At the nose of a punch press spindle, the end of a 75 mm quill has to be closed and the bearings inside it held. The quill's end face is the datum: its 55 mm bore holds a bearing whose outer ring lies 3 mm inside and may be touched outside 51 mm diameter. Four M4 threads, 10 mm deep, lie on a 66 mm circle. A 37 mm shaft turns through the middle at up to 1,500 rpm, and a 37 x 47 x 4 mm lip seal must keep oil mist and scale out. A rotating sleeve begins 15 mm ahead. On withdrawal the part pulls the bearings back with up to 757 N. It must come off without prying, and 150 are needed a year.

The cover must clamp the bearing, not the quill. Its spigot therefore reaches the outer ring while the flange still stands 0.2 mm off the quill's face. The spigot is 54.96 mm outside and 51 mm inside, so it touches only the outer ring.

It is C45, turned and blackened. The spigot is turned first and then holds the piece while the seal seat is bored, which keeps the two concentric. The seal sits in a 47 mm bore against a lip 1.5 mm thick.

The flange is 4 mm thick and as wide as the quill, so nothing stands out sideways. Four M4 screws share 757 N, about 190 N each. Two further M4 threads, on the same circle but beside the screws, jack the cover off against the quill's end face.

The model, in CadQuery:

```python
"""Bearing cover.

Z = 0 is the back of the flange, 0.2 mm ahead of the quill's end face; +Z points away from the quill.
"""

import cadquery as cq

EDGE = 0.5
RUN_FIT = 0.04
BEARING_D = 55
LIP_D = 51
M4_HOLE_D = 4.5
QUILL_D = 75
COVER_T, COVER_CIRCLE, COVER_SCREWS, COVER_ANGLE, JACKS, JACK_ANGLE = 4, 66, 4, 30, 2, 41
COVER_SPIGOT, COVER_GAP, COVER_LIP_D, COVER_LIP_T = 3, 0.2, 41, 1.5  # the spigot clamps the outer rings
SHAFT_SEAL_D, SHAFT_SEAL_W = 47, 4  # packed with grease behind
SHAFT_SEAL_AT = COVER_T - SHAFT_SEAL_W - EDGE


def rim(d, start, end, edge=EDGE):
    """A diameter with a chamfer at each end; a negative edge opens a bore."""
    return [(d - 2 * edge, start), (d, start + abs(edge)), (d, end - abs(edge)), (d - 2 * edge, end)]


ROD_D = QUILL_D - RUN_FIT
SPIGOT_END = -COVER_SPIGOT - COVER_GAP
COVER_OUTSIDE = [*rim(BEARING_D - RUN_FIT, SPIGOT_END, 0)[:2], (BEARING_D - RUN_FIT, 0), *rim(ROD_D, 0, COVER_T)]
COVER_BORE = [(LIP_D, SPIGOT_END), (LIP_D, SHAFT_SEAL_AT - COVER_LIP_T), (COVER_LIP_D, SHAFT_SEAL_AT - COVER_LIP_T), (COVER_LIP_D, SHAFT_SEAL_AT),
              (SHAFT_SEAL_D, SHAFT_SEAL_AT), *rim(SHAFT_SEAL_D, 0, COVER_T, -EDGE)[2:]]

result = (
    cq.Workplane("XZ")
    .polyline([(d / 2, z) for d, z in COVER_OUTSIDE + COVER_BORE[::-1]])
    .close()
    .revolve(360, (0, 0, 0), (0, 1, 0))
    .faces(">Z")
    .workplane(origin=(0, 0, 0))
    .polarArray(COVER_CIRCLE / 2, COVER_ANGLE, 360, COVER_SCREWS)
    .hole(M4_HOLE_D)
    .faces(">Z")
    .workplane(origin=(0, 0, 0))
    .polarArray(COVER_CIRCLE / 2, JACK_ANGLE, 360, JACKS)  # M4, to jack the cover off
    .hole(4)
)
```
